Inside a 250 A welding torch, a live brass core must be held firmly yet kept from the aluminium sleeve round it. Design the part between them. Positions are along the torch from the middle of its clamp, forward positive.

The core is 22.05 mm across from -54 to -4. Behind -54 it has two flats, 17 mm apart, and runs on to -72, where a spanner must reach it. A bush of 22.08 mm fits in front, from -4 to 17. The sleeve's bore is 30 mm from -42 to 17, and 28 mm from -46 to -42. A removable handle, also 28 mm in bore, continues back to -62.5.

On one side, a screw in the core at -24 is reached through a 7 mm hole in the sleeve. A cone-point M5 screw in the sleeve bears at -35. A snag at the nozzle can twist the core with 3 N m. Parts reach about 100 °C. 2,000 a year.

The part must insulate when hot, resist twist and hold a press fit, so I turn it from phenolic laminate, which does not soften at 100 °C as many thermoplastics do.

It is a 79 mm tube. The front, 29.9 mm across, is bonded in the sleeve with a 4 mm wall round the core. The core and bush are pressed in first and swell it by about 0.04 mm, to 29.94 mm, which leaves 0.06 mm across for the glue. Turned to a sliding fit of 29.96 mm, it would swell to the sleeve's full 30 mm and leave none. The tail steps down to 27.9 mm and ends at -62, so the handle slides over it and 10 mm of the core's flats stay open to a spanner.

The 22 mm bore stops at -54. Beyond it a 17.04 mm wide slot lets only the flats through, so its shoulders set the core's depth and its sides stop it turning. At 3 N m the flats press with about 11 MPa. The tail is thinnest at the slot's corners, 1.6 mm, and must not be knocked with the handle off.

A 7 mm side hole gives the key its way in, and a drilled spot receives the cone point.

The part in build123d (millimetres):

```python
"""Torch insulator."""

import math
from types import SimpleNamespace as Sizes
from build123d import *

LEAD = 0.5
SLIP = 0.04


def polar(r, angle, centre=(0, 0)):
    return centre[0] + r * math.cos(math.radians(angle)), centre[1] + r * math.sin(math.radians(angle))


def heading(a, b):
    return math.degrees(math.atan2(b[1] - a[1], b[0] - a[0]))


CLAMP_L = 34
CORE_D = 22
LINER_D = 30
TAIL_D = 28
TAIL_Z = (-62, -42)
CORE_FLATS = 17
CORE_SHOULDER = -54
KEY_SPOT = 3
NECK_KEY = Sizes(r=6.5, z=-24)
LINER_KEY = Sizes(r=15, z=-35)


class Side:
    """A plane square to an axis, seen from outside. Places on it are the two other coordinates, in the order x, y, z."""

    def __init__(self, way, level=0):
        self.way, self.level = way, level
        self.axis, self.sign = "XYZ".index(way[1]), 1 if way[0] == "+" else -1
        self.out = Vector(*(self.sign * (k == self.axis) for k in range(3)))

    def point(self, u=0, v=0, h=0):
        place = [u, v]
        place[self.axis:self.axis] = [self.level + self.sign * h]
        return Vector(*place)

    def at(self, u=0, v=0, h=0, turn=0):
        return Plane(self.point(u, v, h), self.point(1) - self.point(), self.out).location * Rot(0, 0, turn)

    def up(self, h):
        return Side(self.way, self.level + self.sign * h)


FEATURES = []  # a record of the cuts, in order; the solid does not depend on it


def feature(kind, **sizes):
    FEATURES.append(Sizes(kind=kind, **sizes))


def oblong(u0, v0, u1, v1, r):
    return [(u0 + r, v0 + r, r), (u1 - r, v0 + r, r), (u1 - r, v1 - r, r), (u0 + r, v1 - r, r)]


def centred(centre, w, h, r):
    return oblong(centre[0] - w / 2, centre[1] - h / 2, centre[0] + w / 2, centre[1] + h / 2, r)


def spans(outline):
    """Start, middle, end and radius of each arc of an outline."""
    def normal(a, b):
        return heading(a, b) - math.degrees(math.acos((a[2] - b[2]) / math.dist(a[:2], b[:2])))
    found = []
    for a, b, c in zip(outline[-1:] + outline, outline, outline[1:] + outline[:1]):
        start = normal(a, b)
        sweep = (normal(b, c) - start) % math.copysign(360, b[2])
        found.append((*(polar(b[2], start + sweep * k, b) for k in (0, 0.5, 1)), b[2]))
    return found


def sketch(side, outline):
    if len(outline) == 1:
        return Face(Wire.make_circle(outline[0][2], Plane(side.at(*outline[0][:2]))))
    edges, arcs = [], spans(outline)
    for (start, middle, end, r), following in zip(arcs, arcs[1:] + arcs[:1]):
        if r:
            edges.append(Edge.make_three_point_arc(side.point(*start), side.point(*middle), side.point(*end)))
        edges.append(Edge.make_line(side.point(*end), side.point(*following[0])))
    return Face(Wire(edges))


def pad(side, outline, height, mode=Mode.ADD):
    extrude(sketch(side, outline), height, dir=side.out, mode=mode)


def revolved(section):
    """A body of revolution about z, from its half section (diameter, z)."""
    points = [p for p, q in zip(section, section[1:] + section[:1]) if math.dist(p, q) > 1e-6]
    return Solid.revolve(Face(Wire.make_polygon([(d / 2, 0, z) for d, z in points])), 360, Axis.Z)


def sink(side, spots, section):
    with Locations(*(side.at(*spot) for spot in spots)):
        add(revolved([(0, 0), *section]), mode=Mode.SUBTRACT)


def drill_point(d):
    return d / 2 * math.tan(math.radians(20))


def pocket(side, outline, height):
    """A milled pocket whose floor is the side."""
    feature("pocket", side=side, outline=outline, height=height)
    pad(side, outline, height, Mode.SUBTRACT)


def drilled(side, spots, d, depth):
    feature("drill", side=side, spots=spots, d=d, depth=depth)
    sink(side, spots, [(d, 0), (d, -depth), (0, -depth - drill_point(d))])


def turned(start, outside, inside=(), edge=LEAD):
    """A turned piece along z from start. Steps are (diameter, to z), or (diameter, to z, diameter there) for a cone; square edges are chamfered."""
    def line(steps):
        points, z = [], start
        for d, to, *end in steps:
            points += [p for p in ((d, z), (end[0] if end else d, to)) if p not in points[-1:]]
            z = to
        return points
    outer, inner = line(outside), line(inside or [(0, outside[-1][1])])[::-1]
    loop, broken = [(d / 2, z) for d, z in outer + inner], []
    for a, b, c in zip(loop[-1:] + loop, loop, loop[1:] + loop[:1]):
        size = min(edge, 0.4 * math.dist(a, b), 0.4 * math.dist(b, c))
        square = b[0] and round(heading(b, c) - heading(a, b)) % 360 == 90
        broken.append([(2 * r, z) for r, z in ([polar(size, heading(b, a), b), polar(size, heading(b, c), b)] if square else [b])])
    feature("turn", outer=sum(broken[:len(outer)], []), inner=sum(broken[len(outer):], [])[::-1])
    with BuildSketch(Plane.XZ, mode=Mode.PRIVATE) as half:
        Polygon(*((d / 2, z) for d, z in sum(broken, [])), align=None)
    revolve(half.sketch, Axis.Z)


KEY_SIDE = Side("-X")


def way(frame, *direction):
    return [round(c, 6) for c in ((frame * Pos(*direction or (0, 0, 1))).position - frame.position)]


with BuildPart() as insulator:
    # the pressed core and bush swell the front by 0.04; the rest of its 0.1 is for the glue
    turned(TAIL_Z[0], [(TAIL_D - 0.1, TAIL_Z[1]), (LINER_D - 0.1, CLAMP_L / 2)], [(12, CORE_SHOULDER), (CORE_D, CLAMP_L / 2)], 0.3)
    pocket(Side("-Z", CORE_SHOULDER + LEAD), centred((0, 0), CORE_FLATS + SLIP, CORE_D + 0.2, 4.1), CORE_SHOULDER + LEAD - TAIL_Z[0])  # stops and clocks the core by its flats
    drilled(KEY_SIDE.up(LINER_D / 2 + 1), [(0, NECK_KEY.z)], 7, 7)
    drilled(KEY_SIDE.up(LINER_KEY.r), [(0, LINER_KEY.z)], KEY_SPOT, 1.2)

result = insulator.part
```
